Stacked 28 mm high, these sheets form the iron of a servo motor's stator, which carries twelve coils of 68 turns of 0.4 mm wire, each needle-wound on its own tooth over 0.25 mm film. About the stack's centre, a 29 mm rotor with eight poles turns inside at up to 5,000 rpm with a 0.5 mm gap, an aluminium housing with a 55 mm bore is shrunk on outside and must hold 1.91 N m at 95 °C, and the end insulators bring three 1.75 mm pegs at 25.2 mm radius, 120° apart and each in line with a tooth. Each tooth carries about 0.17 mWb, and at 30,000 motors a year the press is limited to 45 t.

Four pole pairs at 5,000 rpm turn the flux at 333 Hz, so the sheet is electrical steel, M400-50A, with an insulating varnish that also bonds the stack. At 0.5 mm, 56 sheets make 28 mm, or 1.68 million a year, which calls for a progressive die. About 590 mm of cut edge × 0.5 mm × 380 MPa is 112 kN, well inside 45 t.

Teeth 4.2 mm wide carry 0.17 mWb / (4.2 × 28 × 0.97 mm²) = 1.5 T, short of saturation. The slots leave at least 3.3 mm of yoke. Each slot has about 50 mm² for 17 mm² of copper, and its 2 mm mouth lets the winding needle through.

The bore is 30 mm for the air gap. The outside is 55.10 mm, 0.10 mm over the housing, so that the shrink fit survives the aluminium's growth. Three 2 mm holes take the insulator pegs and pilot the strip in the die.

The model, in CadQuery:

```python
"""Stator lamination."""

from math import cos, radians, sin
import cadquery as cq

SLOTS = 12
STATOR_D = 55
STATOR_BORE = 30
SHEET_T = 0.5
STATOR_SHRINK = 0.1
TOOTH_W, SLOT_MOUTH, TIP_R, TOOTH_FROM, SLOT_FLOOR, SLOT_R = 4.2, 2, 15.7, 16.4, 24, 0.75
PEG_D = 2
PEG_R = 25.2
PITCH = 360 / SLOTS


def polar(r, angle):
    return r * cos(radians(angle)), r * sin(radians(angle))


def turned(x, y, angle):
    return x * cos(radians(angle)) - y * sin(radians(angle)), x * sin(radians(angle)) + y * cos(radians(angle))


TEETH = [90 + (k + 0.5) * PITCH for k in range(SLOTS)]
PEGS = [polar(PEG_R, a) for a in TEETH[::4]]


def on_flank(along):
    """A point of the slot that lies on +x: along its upper tooth, on that tooth's flank."""
    return turned(along, -TOOTH_W / 2, PITCH / 2)


def flank_end():
    """How far along the tooth its flank meets the slot's floor."""
    return (SLOT_FLOOR - TOOTH_W / 2 * sin(radians(PITCH / 2))) / cos(radians(PITCH / 2))


def slot_corners():
    """A winding slot, from inside the bore through its mouth to its floor."""
    half = [(STATOR_BORE / 2 - 1, SLOT_MOUTH / 2), (TIP_R, SLOT_MOUTH / 2), on_flank(TOOTH_FROM), on_flank(flank_end())]
    return [(x, -y) for x, y in half] + half[::-1]


slot = (
    cq.Workplane("XY")
    .polyline(slot_corners())
    .close()
    .extrude(SHEET_T)
    .edges("|Z and (not >X)")
    .fillet(0.3)
    .edges("|Z and >X")
    .fillet(SLOT_R)
)

sheet = (
    cq.Workplane("XY")
    .circle((STATOR_D + STATOR_SHRINK) / 2)
    .circle(STATOR_BORE / 2)
    .pushPoints(PEGS)
    .circle(PEG_D / 2)
    .extrude(SHEET_T)
)
for k in range(SLOTS):
    sheet = sheet.cut(slot.rotate((0, 0, 0), (0, 0, 1), k * PITCH))

result = sheet
```
